- Seals a flat lead where it leaves a servo, and keeps it from kinking at the wall.
- Datum: the lead's centre line at the wall's outer face; x outward, z up; mm.
- Lead: three cores side by side, 1.15 across at 1.17 pitch, joined by webs 0.45 thick.
- Wall: 1.6 thick, with a notch 4.8 wide, open below, top at z 1.4. A flat cover closes it at z −2.7.
- In the outer 0.9 of the wall the cover's rim and a sealing cord pass under the lead, up to z −1.5.
- Inside, two lugs leave 6.9 between them.
- The lead is pulled and bent in daily use. Water, dust, grease.
- One per servo, 3,000 a year.

The part must squeeze into a notch and seal on all sides, so it is moulded in NBR, which also stands grease.

It is trapped between the notch and the cover, without glue to the wall. Inside, a flange 6.6 mm wide and 0.9 mm thick takes the pull on the lead. Outside, the boot is 5.2 mm wide at its root, wider than the notch, which helps against its being pushed in. It tapers to 4.6 mm over 3.7 mm, which spreads the bend.

In the wall it has two zones. The outer 0.9 mm ends at z −1.5, and its underside continues the face against which the sealing cord lies. The inner 0.7 mm is a land 0.3 mm larger than the opening on each side, squeezed when the cover closes.

The hole follows the ribbon: three rounds of 1.0 mm on 1.15 mm cores, joined by a 0.3 mm slit that grips the webs. A plain oval would leave leaks between the cores. The flange can only take the pull that the hole passes on to it, so the lead is drawn through wetted with neutral silicone sealant, which cures there and adds to the rubber's grip.

CAD program (CadQuery, mm):

```python
"""Strain relief. Origin: on the lead's centre line, in the outer face of the end wall."""

import cadquery as cq

STEP_W, STEP_H = 0.9, 1.2  # the step round each joint face, which takes a seal and a cover's skirt
CASE_LOW = 2.6
LEAD_IN = 0.3
END_WALL = 1.6
CORE_D, CORE_PITCH, LEAD_Z = 1.15, 1.17, 5.3
BOOT_L, BOOT_ROOT, BOOT_TIP = 3.7, (5.2, 3.0), (4.6, 2.8)
NOTCH_W, NOTCH_TOP, FLANGE_W, FLANGE_T = 4.8, 6.7, 6.6, 0.9
LAND_OVER, LEAD_GRIP = 0.3, 0.15  # what the strain relief is squeezed by: on each side in its notch, and round each core
LEAD_WEB = 0.3  # the slit between the holes for the cores, which grips the ribbon's 0.45 webs
WALL = 0.8
LOW_STEP = CASE_LOW + STEP_H


def lead_outline():
    """The hole for the ribbon in the strain relief: it follows the three cores."""
    return (
        cq.Sketch()
        .push([(-CORE_PITCH, 0), (0, 0), (CORE_PITCH, 0)])
        .circle((CORE_D - LEAD_GRIP) / 2)
        .reset()
        .rect(2 * CORE_PITCH, LEAD_WEB)
        .clean()
    )


low, top, hole = CASE_LOW - LEAD_Z, NOTCH_TOP - LEAD_Z, lead_outline()

root = cq.Sketch().rect(*BOOT_ROOT).vertices().fillet(0.5).reset()
tip = cq.Sketch().rect(*BOOT_TIP).vertices().fillet(0.5).reset()
boot = (
    cq.Workplane("YZ")
    .placeSketch(root, tip.moved(cq.Location(cq.Vector(0, 0, BOOT_L))))
    .loft()
    .faces(">X")
    .edges()
    .chamfer(LEAD_IN)
)

neck = cq.Workplane(origin=(-END_WALL, 0, LOW_STEP - LEAD_Z)).box(
    END_WALL, NOTCH_W, NOTCH_TOP - LOW_STEP, centered=(False, True, False)
)

# sealing land
land = (
    cq.Workplane(origin=(-END_WALL, 0, low - LAND_OVER))
    .box(
        END_WALL - STEP_W,
        NOTCH_W + 2 * LAND_OVER,
        top - low + 2 * LAND_OVER,
        centered=(False, True, False),
    )
    .faces(">Z")
    .edges("|X")
    .chamfer(LAND_OVER)
)

# inner flange
flange = cq.Workplane(origin=(-END_WALL - FLANGE_T, 0, low)).box(
    FLANGE_T, FLANGE_W, top - low + WALL, centered=(False, True, False)
)

lead = cq.Workplane("YZ").placeSketch(hole).extrude(2 * BOOT_L, both=True)

result = boot.union(neck).union(land).union(flange).cut(lead)
```
